Two links of a robot leg are drawn together by a threaded collar, and something must keep that collar on its link while passing on its pull. That is your part.

From the link's end face: the spigot is 46.5 mm in diameter, with a round-bottomed groove, 0.5 mm radius and 0.4 mm deep, centred 1.15 mm back. Inside the collar a 45° cone faces the groove, starting at a square step 1.2 mm back with a radius of 23.58 mm and narrowing toward the back; tightening draws it toward the end face. That is its place when tight; loose, the collar slides 0.3 mm further back. The collar is already on when your part goes in, and only 0.84 mm is free between its thread and the spigot.

The joint bends with up to 12 N·m. It gets wet. We use 180 a year.

Whatever goes in must pass a 0.84 mm gap, then spring into the groove. One turn of round wire, 0.7 mm thick, passes the thread with 0.14 mm to spare. Hold the collar fully back until the ring clicks in: that leaves 0.90 mm between the cone's front edge and the groove's, against 0.63 mm where the collar sits when tight.

At rest its centreline has a radius of 23.24 mm, so half the wire is sunk in the spigot and half stands out for the collar. The cone pushes it inward as well as forward, so the harder the collar pulls, the tighter the ring closes. Bending adds at most 12,000 / (π × 23.25²) = 7.1 N per millimetre of rim, or about 10 MPa of shear across the wire.

To slide over the spigot the ring opens by some 0.7 mm in diameter. Opened evenly, that costs only about 44 MPa, so it springs back fully. It spans 355°, which leaves a 2 mm gap.

Stainless 301 spring wire stands the wet, and coiling needs only a mandrel.

The model, in CadQuery:

```python
"""Retaining ring. One turn of spring wire."""

import math
import cadquery as cq

SPIGOT_D = 46.5
RING_WIRE, RING_ARC = 0.7, 355  # round wire, half sunk in the spigot; the harder the collar pulls, the harder its cone shuts the ring
GROOVE_R, GROOVE_DEPTH, GROOVE_Z = 0.5, 0.4, 1.15
GROOVE_AT = (SPIGOT_D / 2 - GROOVE_DEPTH + GROOVE_R, GROOVE_Z)
RING_R, RING_Z = [v - (GROOVE_R - RING_WIRE / 2) / math.sqrt(2) for v in GROOVE_AT]  # drawn against the groove's front flank

result = (
    cq.Workplane("XZ")
    .moveTo(RING_R, RING_Z)
    .circle(RING_WIRE / 2)
    .revolve(RING_ARC, (0, 0, 0), (0, 1, 0))
)
```
